A control box on a driverless truck holds its computer and safety controller behind a hinged door. This is the frame round that door. Sizes are from the box's lower edge and centre line.

- The box's wrapped shell is 630 mm wide and 440 mm high, with both upper corners cut off by 80 mm. The frame closes its front, flush with the shell's outside.
- The door is 550 mm wide and reaches from 40 to 398 mm. Its upper corners are cut by 52 mm. It lies level with the frame, with an even gap of 2 mm.
- Two hinges on the right are held by M5 screws at 294 mm from the centre, at heights of 88, 144, 242 and 298 mm. The screws are driven from the front, with no access behind.
- The door weighs about 5 kg with its screen and is opened for service.

Seen from the front, this frame sets how even the door's gap looks, so outline and opening are cut in one pass of the laser. It stays flat: 2 mm DC01, like sheet for the rest of such a box, welded round its edge to the box, which stiffens it.

The opening follows the door with 2 mm to spare and leaves a border of 38 mm at the sides and foot and 40 mm at the top. On the right that is just wide enough for the hinge leaves.

A 2 mm sheet is too thin for a good M5 thread, and nobody can hold a nut behind it. The four hinge holes are therefore 6.4 mm, for clinch nuts pressed in before welding. Open, the door pulls with about 5 × 9.81 × 0.28 = 14 N m, or 90 N between hinges 154 mm apart. The corners of the sloping shoulders are rounded to 4 mm.

The part in FreeCAD (millimetres):

```python
"""Box front."""

import FreeCAD as App
import Part
from FreeCAD import Vector

SHEET = 2
BOX_HALF = 315
BOX_H = 440
BOX_CUT = 80
DOOR_HALF, DOOR_FOOT, DOOR_TOP, DOOR_CUT, DOOR_GAP = 275, 40, 398, 52, 2
HINGE_X = DOOR_HALF + DOOR_GAP / 2
HINGES_Z = (116, 270)
HINGE_SCREWS = [(18, -28), (18, 28)]


def mirrored(corners):
    """The right half of an outline, followed by its left half."""
    return [*corners, *[(-c[0], *c[1:]) for c in reversed(corners)]]


def profile(*corners):
    """A sheet from its corners; a third number rounds that corner."""
    points = [Vector(c[0], c[1], 0) for c in corners]
    sheet = Part.Face(Part.makePolygon(points + points[:1])).extrude(Vector(0, 0, SHEET))
    for corner in corners:
        if len(corner) > 2 and corner[2]:
            middle = Vector(corner[0], corner[1], SHEET / 2)
            edges = [e for e in sheet.Edges if e.CenterOfMass.distanceToPoint(middle) < 0.001]
            sheet = sheet.makeFillet(corner[2], edges)
    return sheet


def holes(diameter, spots):
    return [Part.makeCylinder(diameter / 2, SHEET + 2, Vector(x, y, -1)) for x, y in spots]


def gable(half, foot, shoulder, top_half, top, r=0):
    """An outline with cut upper corners, from lower right to lower left."""
    return mirrored([(half, foot), (half, shoulder, r), (top_half, top, r)])


def door_outline(gap):
    return gable(DOOR_HALF + gap, DOOR_FOOT - gap, DOOR_TOP - DOOR_CUT + gap / 2, DOOR_HALF - DOOR_CUT + gap / 2, DOOR_TOP + gap, 4)


def hinge_holes(side):
    return [(HINGE_X + side * x, level + z) for level in HINGES_Z for x, z in HINGE_SCREWS]


front = profile(*gable(BOX_HALF, 0, BOX_H - BOX_CUT, BOX_HALF - BOX_CUT, BOX_H, 2 * SHEET))
front = front.cut(profile(*door_outline(DOOR_GAP)))
front = front.cut(holes(6.4, hinge_holes(1)))

result = front
Part.show(result)
```
